This shell is the front half of a home robot's body and part of the fire enclosure round its lithium battery. Measured from the body's upright axis and the floor, it is screwed from behind to lugs with 3.4 mm holes at 62 mm each side, 48 forward, 75 high, and at 42 each side, 46 forward, 150 high; it meets the rear half on the plane through the axis, and together they hold a 54 mm round lamp dome on each flank, 123 high and tipped 11 degrees upward; its flange, 59 mm round with flats 57.6 apart fore and aft, lies 9.2 to 11 in from the skin along the dome's axis. A head ball of 87 mm radius turns about a point 257 high, a 125 mm round tray closes the bottom at 8.5, and the chest carries a lens of two ovals 23 x 21.6 (7.5 each side, 171.5 high), a 6 x 9.5 sensor window at 145 and two speakers 20 x 30 x 7; behind the lens a lamp board is screwed on at 24 each side, 56 forward, 171.5 high, and behind the window a range sensor on the middle line, 77.2 forward, 134.5 high; the shell may reach 100 mm from the axis, and 3,000 are needed a year.

The shell has to look good, resist flame and locate many small parts, and 3,000 a year pays for a mould. I use V0 ABS with a 3 mm wall.

The mould opens fore and aft, so everything inside points that way. Near the side seams the skin leans 1.5 degrees to release. A tongue 1.2 mm thick and 2.5 long lines up the rear half, and notched ribs in front of each dome grip its flange.

The collar is cut to a sphere of 88.5 mm radius about the head's centre, which leaves 1.5 mm. The hem has a radius of 63, 0.5 outside the tray.

Four screw bosses start at the lug faces, 6.2 mm across with 0.75 degrees of draft. Their 2.3 mm pilot holes stop at least 2.6 mm under the outer skin. Three smaller ones, 5 mm across with 1.75 mm pilots, carry the lamp board and the range sensor. Each speaker gets a flat sealing rim behind nine 1.6 mm holes.

The model, in build123d:

```python
"""Body front shell."""

import math
from functools import cache
from build123d import *

BODY = [(2, 56, 56, 56), (7, 62, 62, 62), (25, 78.5, 78.5, 78.5), (50, 93, 93, 93), (85, 97.5, 97, 97), (120, 95, 93, 90),
        (150, 86.5, 82, 78), (175, 76, 70, 67.5), (190, 71, 66.5, 67), (202, 71.5, 70.5, 76), (207, 73, 74, 82)]
HEM_Z, HEM_R, COLLAR_Z = 9.5, 63, 202
PIP, PIP_D = (-36, -53.5, HEM_Z), 2.6  # under the hem, front right
WALL = 3
DRAFT, PIN_DRAFT, SKIN_DRAFT, LAND_SLOPE = 0.75, 0.6, 1.5, 3  # degrees
LAP_H = 2.5
TONGUE = (1.6, 2.8)
PIVOT_Z, BALL_R, NECK_GAP = 257, 87, 1.5  # the underside of the head is a ball about the crossing of the pan and tilt axes
LENS_Z = 171.5
LENS_X = 7.5
LENS_SIZE = (11.5, 10.8)
OVAL_Z, OVAL = 145, (9.5, 6)
PATCH_X, PATCH_PITCH, PATCH_D = 14, 2.8, 1.6
INLAY_GAP = 0.15
DOME_Z = 123
DOME_TILT = 11
DOME_R = 27
DOME_FLANGE_R = 29.5
DOME_FLANGE = (-11, -9.2)
DOME_FLAT = 28.8
LAMP_HOLES = 48
LAMP_Y = -56
BOSS, PILOT, SMALL_BOSS, SMALL_PILOT, PILOT_DEEP = 6.2, 2.3, 5, 1.75, 25
RIB = 1.8
PLAY = 0.2
FRONT_LUG = (62, -48, 75)
SPEAKER, SPEAKER_MOUTH, SPEAKER_MOUTH_UP = (20, 30, 7), (14, 12), 6  # a boxed loudspeaker is sealed behind each patch of holes, over 0.4 cm3 of air
SPEAKER_AT, SPEAKER_LEAN, SPEAKER_TURN = (17, -79.3, 138.5), 20, 10
RANGER_Y = -77.2
RANGER_Z = OVAL_Z + 0.5
RANGER_DROP = 11
CHEST_LUG = (42, -46, 150)
UP = (Align.CENTER, Align.CENTER, Align.MIN)
FAR = 110  # a distance that lies outside the skin


def sin(degrees):
    return math.sin(math.radians(degrees))


def cos(degrees):
    return math.cos(math.radians(degrees))


def tan(degrees):
    return math.tan(math.radians(degrees))


def pair(x, *rest):
    return [(-x, *rest), (x, *rest)]


def level(z):
    return Plane.XY.offset(z)


def across(y):
    """The upright plane at y, seen from the front: its coordinates are x and z."""
    return Plane.XZ.offset(-y)


def bosses(spots, start, end, d, draft=DRAFT, plane=across):
    """Drafted round bosses, d across at the level start and wider at the level end."""
    length = abs(end - start)
    way = (plane(end).origin - plane(start).origin).normalized()
    return [Solid.make_cone(d / 2, d / 2 + length * tan(draft), length, Plane(plane(start).from_local_coords(spot), z_dir=way)) for spot in spots]


def pilots(spots, mouth, end, d, plane=across):
    """Cored holes for thread-forming screws, d across at the level mouth and narrower at the level end."""
    return bosses(spots, mouth, end, d, -PIN_DRAFT, plane)


def ribs(spots, tip, root, width, height, plane=across):
    """Drafted ribs, width by height at the level tip and thicker at the level root."""
    grow = 2 * abs(root - tip) * tan(DRAFT)
    return [Solid.make_loft([plane(at) * Pos(spot) * Wire.make_rect(width + more, height + more) for at, more in ((tip, 0), (root, grow))]) for spot in spots]


BODY_CURVE = Edge.make_spline([Vector(row[1:]) for row in BODY], parameters=[row[0] for row in BODY]).geom_adaptor()


def body_size(z, depth=0):
    """Half width, front and back reach at height z, at depth under the skin."""
    low, here, high = (BODY_CURVE.Value(z + step).Coord() for step in (-0.5, 0, 0.5))
    return [size - depth * math.hypot(1, b - a) for a, size, b in zip(low, here, high)]


BODY_LEVELS = [3, 10, 18, 27, 37, 48, 60, 72, 85, 98, 111, 124, 137, 150, 162, 173, 183, 191, 199, 206]


@cache
def body_skin(side, depth=0):
    """The front (side -1) or rear (side 1) half of the body as a solid, at depth under the skin. It runs a little past the seam."""
    sections = []
    for z in BODY_LEVELS:
        half, front, back = body_size(z, depth)
        reach = back if side > 0 else front
        turns = [k * (198 + 2 * depth) / 18 - 9 - depth for k in range(19)]
        points = [Vector((half - reach * tan(SKIN_DRAFT) * sin(t) * cos(t) ** 2) * cos(t), side * reach * sin(t), z) for t in turns]
        sections.append(Wire([Edge.make_spline(points, parameters=turns), Edge.make_line(points[-1], points[0])]))
    return Solid.make_loft(sections)


def body_lap(outer, inner, height):
    """Strips along both side seams, between two depths under the skin."""
    with BuildPart() as lap:
        with BuildSketch(Plane.XZ):
            with BuildLine():
                a = Spline([(body_size(z, outer)[0], z) for z in BODY_LEVELS])
                b = Spline([(body_size(z, inner)[0], z) for z in BODY_LEVELS])
                Line(a @ 0, b @ 0)
                Line(a @ 1, b @ 1)
            make_face()
        extrude(amount=height, dir=(0, 1, 0))
        mirror(about=Plane.YZ)
    return lap.part


@cache
def body_ends():
    """What opens the body: the socket for the head's ball above, and the hole for the bottom tray below."""
    socket = BALL_R + NECK_GAP
    rim = math.sqrt(socket ** 2 - (PIVOT_Z - COLLAR_Z) ** 2)
    with BuildPart() as ends:
        with BuildSketch(Plane.YZ):
            with BuildLine():
                Polyline((rim, COLLAR_Z), (rim + 20, COLLAR_Z + 20 * tan(LAND_SLOPE)), (rim + 20, COLLAR_Z + 12), (0, COLLAR_Z + 12), (0, PIVOT_Z - socket * cos(35)),
             (socket * sin(35), PIVOT_Z - socket * cos(35)))
                RadiusArc((socket * sin(35), PIVOT_Z - socket * cos(35)), (rim, COLLAR_Z), -socket)
            make_face()
            Polygon((0, 0), (HEM_R + 12, 0), (HEM_R + 12, HEM_Z - 12 * tan(LAND_SLOPE)), (HEM_R, HEM_Z), (HEM_R, HEM_Z + 8), (0, HEM_Z + 8), align=None)
        revolve(axis=Axis.Z)
    return ends.part


DOMES = [Rot(0, 0, turn) * Pos(body_size(DOME_Z)[0], 0, DOME_Z) * Rot(0, 90 - DOME_TILT, 0) for turn in (0, 180)]


def dome_holes():
    return [place * Solid.make_cylinder(DOME_R + PLAY, 20, level(-12)) for place in DOMES]


def dome_grips(side):
    """Notched ribs that take the flats of the domes' flanges, and stepped ones that back the flanges against a push."""
    foot, shoulder = DOME_FLANGE
    with BuildPart() as grips:
        add(ribs(pair(5.5, foot - 0.5), side * (DOME_R + 0.3), side * 62, 1.5, 13))
        with Locations((0, 0, foot - 0.1)):
            Box(40, 2 * DOME_FLAT + PLAY, shoulder - foot + 0.2, align=UP, mode=Mode.SUBTRACT)
    with BuildPart() as backs:
        add(ribs(pair(18, foot - 0.5), side * 21.2, side * 62, 1.5, 13))
        with Locations((0, 0, foot - 0.1)):
            Cylinder(DOME_FLANGE_R + PLAY, 20, align=UP, mode=Mode.SUBTRACT)
    left = [DOMES[0] * grip for grip in (*grips.solids(), *backs.solids())]
    return left + [grip.mirror(Plane.YZ) for grip in left]


def lens_outline(grow):
    with BuildSketch() as outline:
        with Locations(*pair(LENS_X, LENS_Z)):
            Ellipse(LENS_SIZE[0] + grow, LENS_SIZE[1] + grow)
    return outline.sketch


def oval_outline(grow):
    with BuildSketch() as outline:
        with Locations((0, OVAL_Z)):
            SlotOverall(OVAL[0] + 2 * grow, OVAL[1] + 2 * grow, rotation=90)
    return outline.sketch


def through_skin(outline, side):
    """The outline drawn along y through the front (side -1) or rear (side 1) wall."""
    return Solid.extrude(across(side * 50) * outline.face(), (0, side * (FAR - 50), 0))


def chest_bosses():
    """Spots, tip and size of the bosses inside the front shell."""
    return [(pair(FRONT_LUG[0], FRONT_LUG[2]), FRONT_LUG[1], BOSS, PILOT), (pair(CHEST_LUG[0], CHEST_LUG[2]), CHEST_LUG[1], BOSS, PILOT),
            (pair(LAMP_HOLES / 2, LENS_Z), LAMP_Y, SMALL_BOSS, SMALL_PILOT), ([(0, RANGER_Z - RANGER_DROP)], RANGER_Y, SMALL_BOSS, SMALL_PILOT)]


SPEAKERS = [Pos(side * SPEAKER_AT[0], *SPEAKER_AT[1:]) * Rot(0, 0, side * SPEAKER_TURN) * Rot(90 - SPEAKER_LEAN, 0, 0) for side in (-1, 1)]


def speaker_seats():
    """A flat rim round each patch of chest holes and a foot below it, for the loudspeaker's gasket; two ribs find its top and outer edge."""
    width, height, depth = SPEAKER
    with BuildPart() as seats:
        with BuildSketch(Plane(SPEAKERS[1])):
            with Locations((0, SPEAKER_MOUTH_UP)):
                RectangleRounded(SPEAKER_MOUTH[0] + 2 * RIB, SPEAKER_MOUTH[1] + 2 * RIB, 1 + RIB)
                RectangleRounded(*SPEAKER_MOUTH, 1, mode=Mode.SUBTRACT)
            with Locations((0, 3 - height / 2)):
                Rectangle(SPEAKER_MOUTH[0], RIB)
        extrude(amount=6, dir=(0, -1, 0))
        top, outer = ((SPEAKERS[1] * Pos(spot)).position for spot in ((0, height / 2), (width / 2, -3)))
        add(ribs([(top.X, top.Z + 1)], top.Y + 1.5, top.Y - 6, 8, 1.4) + ribs([(outer.X + 1.1, outer.Z)], outer.Y + 2, outer.Y - 6, 1.4, 5))
        mirror(about=Plane.YZ)
    return seats.part


with BuildPart() as fittings:
    add([*dome_grips(-1), speaker_seats()])
    for spots, tip, d, pilot in chest_bosses():
        add(bosses(spots, tip, -FAR, d))
    add(body_skin(-1, 1), mode=Mode.INTERSECT)
with BuildPart() as holes:
    for spots, tip, d, pilot in chest_bosses():
        add(pilots(spots, tip, tip - PILOT_DEEP, pilot))
    add(body_skin(-1, WALL - 0.4), mode=Mode.INTERSECT)
with BuildPart() as shell:
    add(body_skin(-1))
    add(body_skin(-1, WALL), mode=Mode.SUBTRACT)
    split(bisect_by=Plane.XZ, keep=Keep.TOP)
    add([body_lap(*TONGUE, LAP_H), fittings.part])
    add([body_ends(), *dome_holes(), holes.part], mode=Mode.SUBTRACT)
    with Locations(PIP):
        Sphere(PIP_D / 2)
    add([through_skin(lens_outline(INLAY_GAP), -1), through_skin(oval_outline(INLAY_GAP), -1)], mode=Mode.SUBTRACT)
    with BuildSketch(across(RANGER_Y + 3)):
        with Locations(*pair(PATCH_X, OVAL_Z)):
            with GridLocations(PATCH_PITCH, PATCH_PITCH, 3, 3):
                Circle(PATCH_D / 2)
    extrude(amount=20, mode=Mode.SUBTRACT)

result = shell.part
```
